Closing the lower end of a small air cylinder, this plug rests on an internal retaining ring whose upper face is the datum, and holds 6.5 bar over a 17 mm seat, about 148 N. The bore is 19 mm up to 1.15 mm above the datum and 17 mm beyond, sealed by a 15 × 1 mm O-ring; an air hole enters with its lower edge at 4.7 mm and must stay open. A piston foot 9.8 mm across lands at 3.2 mm, with up to 510 N in a knock, on a polyurethane washer, 14 mm across and 1.5 mm thick, which the plug must hold, while a 13 mm magnet round the foot comes down to 3.9 mm. A cover lies 2.5 mm below the datum, the plug must pull out by hand tool for seal changes, and 800 are needed a year.

The shape is round, so the plug is turned from 6061 in one chucking and anodised. A flange 18.9 mm across and 1 mm thick rests on the ring. The 16.9 mm spigot rises to 4.5 mm, 0.2 mm below the air hole.

A cup 2.8 mm deep puts the washer's top at the landing height and lets the magnet come down inside the rim. Its 13.7 mm bore grips the 14 mm washer without glue and leaves 0.35 mm round the magnet.

The seal groove has a 15.5 mm floor, which squeezes the 1 mm cord by 25% and leaves a 0.9 mm wall to the cup. Underneath, a 6 mm knob 1.8 mm long gives pliers a hold and stays 0.7 mm clear of the cover.

The part in build123d (millimetres):

```python
"""Bore plug."""

from math import radians, tan
from build123d import *

LEAD = 0.3  # lead-in of seats and spigots
SEAL_LEAD = 0.5
SEALED_FIT = 0.1  # play of piston and plug in the cylinder, before anodising
BORE = 16
PLUG_SEAT = BORE + 2 * SEAL_LEAD
RING_BORE = 19
PLUG_D, PLUG_FLANGE_D = PLUG_SEAT - SEALED_FIT, RING_BORE - SEALED_FIT
PLUG_T, PLUG_FLANGE_T, PLUG_SEAL_Z = 4.5, 1, 3
PLUG_CUP_D, PLUG_CUP_L = 13.7, 2.8  # grips the bumper and clears the magnet
PLUG_GRIP_D, PLUG_GRIP_H = 6, 1.8
PLUG_GROOVE = (15.5, 1.4)
STANDING = (Align.CENTER, Align.CENTER, Align.MIN)
HANGING = (Align.CENTER, Align.CENTER, Align.MAX)
UP = (0, 0, 1)


def facing(normal, *points):
    """Places for holes in a face that looks along normal."""
    return Locations(*[Plane(origin=p, z_dir=normal).location for p in points])


def hole(d, depth, mouth=0.0, angle=45):
    """A hole at each current place, with a chamfer of width mouth at angle to its axis."""
    Cylinder(d / 2, depth, align=HANGING, mode=Mode.SUBTRACT)
    if mouth:
        Cone(d / 2, d / 2 + mouth, mouth / tan(radians(angle)), align=HANGING, mode=Mode.SUBTRACT)


def groove_section(inner_d, outer_d, width, z):
    """Section of a ring groove about Z, centred on height z."""
    with BuildSketch(Plane.XZ) as section:
        with Locations(((inner_d + outer_d) / 4, z)):
            Rectangle((outer_d - inner_d) / 2, width)
    return section.sketch


def rim(part, d, z):
    """The circular edges of diameter d at height z."""
    circles = part.edges().filter_by(GeomType.CIRCLE)
    return [e for e in circles if abs(2 * e.radius - d) < 1e-4 and abs(e.arc_center.Z - z) < 1e-4]


with BuildPart() as plug:
    Cylinder(PLUG_FLANGE_D / 2, PLUG_FLANGE_T, align=STANDING)
    Cylinder(PLUG_D / 2, PLUG_T, align=STANDING)
    Cylinder(PLUG_GRIP_D / 2, PLUG_GRIP_H, align=HANGING)
    chamfer(rim(plug, PLUG_D, PLUG_T) + rim(plug, PLUG_GRIP_D, -PLUG_GRIP_H), LEAD)
    revolve(groove_section(PLUG_GROOVE[0], PLUG_SEAT, PLUG_GROOVE[1], PLUG_SEAL_Z), Axis.Z, mode=Mode.SUBTRACT)
    with facing(UP, (0, 0, PLUG_T)):
        hole(PLUG_CUP_D, PLUG_CUP_L, LEAD)

result = plug.part
```
